The frame carries one wheel's gear train in a toy robot and joins the motor to the chassis.

Datum: wheel axle, mid-width; x to the motor, y along the axle, z up.
- Shafts along y: wheel axle 5 mm at x 0, z 0, and gear shaft 3 mm at 10.5, 0, both turning; fixed pin 2 mm at 15.58, −6.5.
- Outside, heads and gears stand 20.3 apart; inside, a gear sleeve is 15.7 long.
- Worm, 6 across, on z 0 from x 12.9 to the motor.
- Motor face at x 21.5: two upright grooves at y ±6.9, open below, ending at z 5.5; mouth 3, channel 4, floor 2.75 deep.
- Chassis stud at x −7.5, z 0: 4.1 across, 2.6 high.
- The frame slides up on to both by hand.
- Loads: on the wheel axle, 1.1 N upward at y 28.75 and up to 14 N from a gear at y 12.7; on the gear shaft, that 14 N in return and up to 9.3 N from a gear at y 5.5.
- 30,000 a year.

I start from the two widths. Walls 2 mm thick and 16 apart give 20 outside, which leaves 0.15 of play at each side of the sleeve and of the shafts.

Wheel and gear put (1.1 × 37.75 + 14 × 21.7) / 18 = 19 N on the axle's outer bore, or 2.2 MPa over the 1.75 mm that its lead-in leaves. The gear shaft's outer bore bears more: at most (14 × 21.7 + 9.3 × 14.5) / 18 = 24 N, or 4.6 MPa. That is about a ninth of the yield stress of moist PA6, so PA6 itself is the bearing. The bores are 5.2 and 3.15 for the turning shafts and 1.94 for the pressed pin. Round lugs reach down to z −9.5, because the pin lies too low for a 15 mm high wall.

At the rear, two flanges leave 9.8 for the worm and carry tongues 13 long for the motor's grooves. The front wall thickens to about 4, so that 1.3 remains behind the stud's groove. That groove is open at the top and closed 2 mm below the axle, so the wheel's upward push seats the frame.

The mould parts at axle height, and a side core with three pins forms each wall's bores.

CAD program (FreeCAD, mm):

```python
"""Gearbox frame."""

import math
import FreeCAD as App
import Part
from FreeCAD import Vector

GRID = 15
HALF = GRID / 2
DRAFT = 0.5
SLOPE = math.tan(math.radians(DRAFT))
LEAD_IN = 0.3
GROOVE_D, GROOVE_DEPTH = 4, 2.1      # round channel, and its centre under the face
GROOVE_MOUTH, GROOVE_FLOOR = 3, 2.75  # thin pieces have a flat floor
SEAT = 2.05                 # half length of the groove's parallel middle
TENON_GRIP = 0.1            # interference in the groove
GRIP = 0.06                 # interference of the pressed pin in its bores
TENON_NECK, TENON_H = 2.9, 2.6
AXLE_X = 22.5
MOTOR_X = 44
MOTOR_W = 20
MODULE = 0.5
OUTPUT_TEETH, PINION_TEETH, SECOND_TEETH, FIRST_TEETH, WORM_WHEEL_TEETH = 28, 14, 21, 12, 16
WORM_PITCH_D = 5
SHAFT_X = MODULE * (OUTPUT_TEETH + PINION_TEETH) / 2
SECOND_CENTRES = MODULE * (SECOND_TEETH + FIRST_TEETH) / 2
PIN_DROP = (WORM_PITCH_D + MODULE * WORM_WHEEL_TEETH) / 2
SECOND_ANGLE = math.degrees(math.asin(PIN_DROP / SECOND_CENTRES))
PIN_X = SHAFT_X + SECOND_CENTRES * math.cos(math.radians(SECOND_ANGLE))
FRAME_WALL, FRAME_FLANGE, FRAME_LUG = 2, 1.5, 3
GEAR_PIN_D = 2
SHAFT_D = 3
JOURNAL_D = 5
TONGUE_Y, TONGUE_TOP = 6.9, 5.5
X = Vector(1, 0, 0)
Z = Vector(0, 0, 1)
SIDES = (-1, 1)


def outline(points):
    return Part.Face(Part.makePolygon(points + points[:1]))


def turned(*points):
    """A profile of (radius, height) points, revolved about Z."""
    return outline([Vector(0, r, z) for r, z in points]).revolve(Vector(0, 0, 0), Z, 360)


def bore(d, z0, z1):
    """A hole with a lead-in at its upper mouth."""
    r = d / 2
    return turned((0, z0), (r, z0), (r, z1 - LEAD_IN), (r + LEAD_IN, z1), (0, z1))


def on_face(point, normal, along):
    """Where a groove or tenon sits: its Y points out of the face, its Z along the slide."""
    return App.Placement(point, App.Rotation(normal.cross(along), normal, along, "ZXY"))


def tenon_profile(z):
    r, neck = (GROOVE_D + TENON_GRIP) / 2, TENON_NECK / 2
    low = GROOVE_DEPTH - math.sqrt(r ** 2 - neck ** 2)
    top = math.sqrt(r ** 2 - (TENON_H - GROOVE_DEPTH) ** 2)
    a, b, c = Vector(neck, -0.3, z), Vector(neck, low, z), Vector(top, TENON_H, z)
    d, e, f = Vector(-top, TENON_H, z), Vector(-neck, low, z), Vector(-neck, -0.3, z)
    curves = [
        Part.LineSegment(a, b),
        Part.Arc(b, Vector(r, GROOVE_DEPTH, z), c),
        Part.LineSegment(c, d),
        Part.Arc(d, Vector(-r, GROOVE_DEPTH, z), e),
        Part.LineSegment(e, f),
        Part.LineSegment(f, a),
    ]
    return Part.Face(Part.Wire([curve.toShape() for curve in curves]))


def tongue(start, end):
    """The tenon's section drawn out to a rail, with a lead-in at both ends."""
    wide, narrow = GROOVE_D / 2 + 0.2, GROOVE_D / 2 - LEAD_IN
    edge = [(narrow, start), (wide, start + 1), (wide, end - 1), (narrow, end)]
    edge += [(-x, t) for x, t in edge[::-1]]
    rail = tenon_profile(start).extrude(Vector(0, 0, end - start))
    return rail.common(outline([Vector(x, -1, t) for x, t in edge]).extrude(Vector(0, GROOVE_D + 1, 0)))


def stopped_groove():
    """The undercut groove: parallel over its seat, opening by the draft to a lead-in at its open end."""
    start, end, seat = -HALF, SEAT, SEAT - 2.8
    more = (seat - start - LEAD_IN) * SLOPE
    rows = [(start - 1, more + LEAD_IN / 2), (start, more + LEAD_IN / 2), (start + LEAD_IN, more), (seat, 0), (end, 0)]
    first, last = rows[0][0], rows[-1][0]

    channel = turned((0, first), *[(GROOVE_D / 2 + g, t) for t, g in rows], (0, last))
    channel.translate(Vector(0, -GROOVE_DEPTH, 0))

    lips = [(GROOVE_MOUTH / 2 + g, t) for t, g in rows]
    lips += [(-x, t) for x, t in lips[::-1]]
    mouth = outline([Vector(x, -GROOVE_DEPTH, t) for x, t in lips]).extrude(Vector(0, GROOVE_DEPTH + 1, 0))

    floor = [(-GROOVE_FLOOR - min(g, 0.1), t) for t, g in rows] + [(-GRID, last), (-GRID, first)]
    under = outline([Vector(-GROOVE_D, y, t) for y, t in floor]).extrude(Vector(2 * GROOVE_D, 0, 0))
    return channel.fuse(mouth).cut(under).removeSplitter()


FRAME_OUT, FRAME_IN = MOTOR_W / 2, MOTOR_W / 2 - FRAME_WALL
FRAME_FRONT, FRAME_REAR = GRID - AXLE_X, MOTOR_X - AXLE_X
FRAME_BORES = ((0, 0, JOURNAL_D + 0.2), (SHAFT_X, 0, SHAFT_D + 0.15), (PIN_X, -PIN_DROP, GEAR_PIN_D - GRIP))
FRAME_GROOVE = on_face(X * FRAME_FRONT, -X, -Z)


def frame_bores(side):
    turn = App.Rotation(X, -90 * side)
    return [bore(d, FRAME_IN - 0.2, FRAME_OUT + 0.05).transformed(App.Placement(Vector(x, 0, z), turn).toMatrix())
            for x, z, d in FRAME_BORES]


def frame_section(z):
    """The frame's corners at height z, its walls thinned by the draft."""
    g = abs(z) * SLOPE
    flange, boss = FRAME_REAR - FRAME_FLANGE, FRAME_FRONT + GROOVE_FLOOR + 1.3
    half = [(FRAME_FRONT + g, FRAME_OUT - g), (FRAME_REAR - g, FRAME_OUT - g),
            (FRAME_REAR - g, TONGUE_Y - 2 + g), (flange + g, TONGUE_Y - 2 + g), (flange + g, FRAME_IN + g),
            (FRAME_FRONT + FRAME_WALL - g, FRAME_IN + g), (FRAME_FRONT + FRAME_WALL - g, 3.4 - g), (boss - g, 3.4 - g)]
    return [Vector(x, y, z) for x, y in half + [(x, -y) for x, y in half[::-1]]]


def drafted_frame(bottom, top):
    """The frame's walls, widest at height 0 and narrowing both ways."""
    sections = [frame_section(z) for z in (bottom, 0, top)]
    faces = [outline(sections[0]), outline(sections[-1])]
    for lower, upper in zip(sections, sections[1:]):
        for i in range(len(lower)):
            faces.append(outline([lower[i - 1], lower[i], upper[i], upper[i - 1]]))
    return Part.Solid(Part.Shell(faces))


def make_gearbox_frame():
    """Its origin is the middle of the wheel axle's bore."""
    low = PIN_DROP + FRAME_LUG
    frame = drafted_frame(-low - 1, HALF)

    # side view: a straight lower edge with a round lug about the gear pin
    side_view = Part.makeBox(FRAME_REAR - FRAME_FRONT + 2, 2 * MOTOR_W, GRID + 1, Vector(FRAME_FRONT - 1, -MOTOR_W, -HALF))
    lug = Part.makeCylinder(FRAME_LUG, 2 * MOTOR_W, Vector(PIN_X, -MOTOR_W, -PIN_DROP), Vector(0, 1, 0))
    frame = frame.common(side_view.fuse(lug))

    for s in SIDES:
        place = on_face(Vector(FRAME_REAR, s * TONGUE_Y, 0), X, Z)
        frame = frame.fuse(tongue(-HALF, TONGUE_TOP).transformed(place.toMatrix()))
    frame = frame.removeSplitter()

    frame = frame.cut(stopped_groove().transformed(FRAME_GROOVE.toMatrix()))
    for s in SIDES:
        for hole in frame_bores(s):
            frame = frame.cut(hole)
    return frame.removeSplitter()


result = make_gearbox_frame()
Part.show(result)
```
